Sheets like this build the iron core that carries a servo motor's magnets.

- Shaft: knurled seat 22.04 in diameter, on the sheet's centre. The sheets pass on up to 7.17 N m.
- Magnets: ten round the core, 36° apart, the first at 0°. Each spans 33° at an inner radius of 18.05, including 0.05 for adhesive, and is 1.2 thick at its edges. The core must locate them sideways while the adhesive cures.
- Flux: 0.36 mWb per pole over a core length of 44 mm, half of it returning each way.
- The core is two stacks of 22 mm, each handled as one block before it goes on the shaft. Each is 43 of these sheets and one end sheet, which has 1.6 mm through holes in place of the pegs.
- Speed to 5,000 rpm. 86 sheets per motor, 1.72 million a year.

At 1.72 million sheets a year a progressive die is the only sensible tool. The sheet is 0.5 mm M400-50A electrical steel.

The outside is 36 mm, which leaves the adhesive its 0.05. The 22 mm bore is 0.04 tight on the shaft. Between them lie 7 mm of iron, which carry 0.18 mWb / (7 × 44 mm²) = 0.58 T, far from saturation.

Ten ribs, 0.8 wide, stand in the gaps between the magnets, which are about 0.95 wide at that radius. At 0.7 high they stay below the 1.2 mm magnet edges.

Five half-sheared pegs of 1.6 mm on a 29 circle lock each sheet into the next, so a stack leaves the die as one block. They lie on the centre lines of alternate magnets.

CAD program (OpenSCAD, mm):

```openscad
// Rotor lamination.

$fn = 96;

CORE_SEAT_D = 22;
SHEET = 0.5;
PEG_D = 1.6;
PEG_H = 0.25;
POLES = 10;
ROTOR_CORE_D = 36;
LOCATOR_W = 0.8;
LOCATOR_H = 0.7;
LOCATOR_R = 0.25;
ROTOR_PEG_PCD = 29;
ROTOR_PEGS = 5;
eps = 0.01;

module polar(radius, count, start = 0) {
    for (i = [0 : count - 1])
        rotate(start + i * 360 / count)
            translate([radius, 0])
                children();
}

module rounded_rectangle(w, h, r) {
    offset(r = r)
        square([w - 2 * r, h - 2 * r], center = true);
}

module rotor_outline() {
    difference() {
        union() {
            circle(d = ROTOR_CORE_D, $fn = 360);
            polar(ROTOR_CORE_D / 2, POLES, 180 / POLES)
                rounded_rectangle(2 * LOCATOR_H, LOCATOR_W, LOCATOR_R);
        }
        circle(d = CORE_SEAT_D, $fn = 360);
    }
}

difference() {
    union() {
        linear_extrude(SHEET)
            rotor_outline();
        polar(ROTOR_PEG_PCD / 2, ROTOR_PEGS)
            translate([0, 0, SHEET - eps])
                cylinder(d = PEG_D, h = PEG_H + eps);
    }
    polar(ROTOR_PEG_PCD / 2, ROTOR_PEGS)
        translate([0, 0, -eps])
            cylinder(d = PEG_D, h = PEG_H + eps);
}
```
